Inside the lid of an IP54 electrical box hangs a plastic carrier with switch blades. It must be fixed from inside, with nothing to undo from outside; this part, on the outer face, takes the fixings. Heights count inward from the lid's outer face, y from the case's front.

- Lid: 1.2 steel with four 7.5 holes at x ±28, y 62 and 163.
- Carrier: sockets for 7.2 posts at those places, bottoming at height 6.8, with 4.2 holes through.
- Foam on the lid's outer face: 2 thick, a ring 96 x 153 and 5 wide, centred on y 105.5, to be squeezed about 30%.
- Opening the lid pulls the carrier inward with about 60 N.
- Room outside: 8 high, y 24 to 215.
- Visible; flame-retardant.

Screws from inside need blind posts, so this is a shallow moulded cap with four of them. PC-ABS V0 gives a good visible face and the flame rating.

The posts are 7.2 across, pass through the lid and end at height 6.8 in the carrier's sockets. Each has a 3.0 pilot hole, 11.2 deep, for a 3.5 tapping screw. The hole stops 1.6 short of the outer face, so no water path opens. The 60 N is about 15 N a post, and the cap's rim spreads it on the steel.

The cap is 102.6 x 159 and stands 6 off the lid, with a 2.2 face and sides sloping 4 degrees. Inside the rim, a 1.5 wide rib ends 1.4 from the lid and presses the 2 mm foam by 30%. The rim seats on the steel and so limits the squeeze.

The part in CadQuery (millimetres):

```python
"""Switch cap."""

import cadquery as cq

FACE = 6  # the switch cap stands this far off the lid
DRAFT = 0.6
PILOT = 3
PILOT_L = 11.2
CAP_W, CAP_Y0 = 102, 26
CAP_Y1 = 185
CAP_BOSS_Z = 6.8
CAP_Y, CAP_L = (CAP_Y0 + CAP_Y1) / 2, CAP_Y1 - CAP_Y0
CAP_SCREWS = [(x, y) for x in (-28, 28) for y in (62, 163)]
CAP_BOSS_D = 7.2
SQUEEZED = 1.4


def level(z):
    return cq.Workplane("XY", origin=(0, 0, z))


def rounded(width, length, radius, z=0):
    outline = cq.Sketch().rect(width, length).vertices().fillet(radius)
    return cq.Workplane("XY", origin=(0, CAP_Y, z)).placeSketch(outline)


floor = 2.2 - FACE
cap = rounded(CAP_W + 0.6, CAP_L, 3).extrude(-FACE, taper=4)
cap = cap.cut(rounded(CAP_W - 3.6, CAP_L - 4.2, 1).extrude(floor, taper=4))

# sealing rib
rib_h = -SQUEEZED - floor
rib = (
    rounded(CAP_W - 9.5, CAP_L - 9.5, 3, floor)
    .extrude(rib_h)
    .cut(rounded(CAP_W - 12.5, CAP_L - 12.5, 1.5, floor).extrude(rib_h))
)
cap = cap.union(rib)

bosses = (
    level(floor)
    .pushPoints(CAP_SCREWS)
    .circle(CAP_BOSS_D / 2)
    .extrude(CAP_BOSS_Z - floor, taper=DRAFT)
)
pilots = (
    level(CAP_BOSS_Z)
    .pushPoints(CAP_SCREWS)
    .circle(PILOT / 2)
    .extrude(-PILOT_L, taper=DRAFT)
)
cap = cap.union(bosses).cut(pilots)

result = cap
```
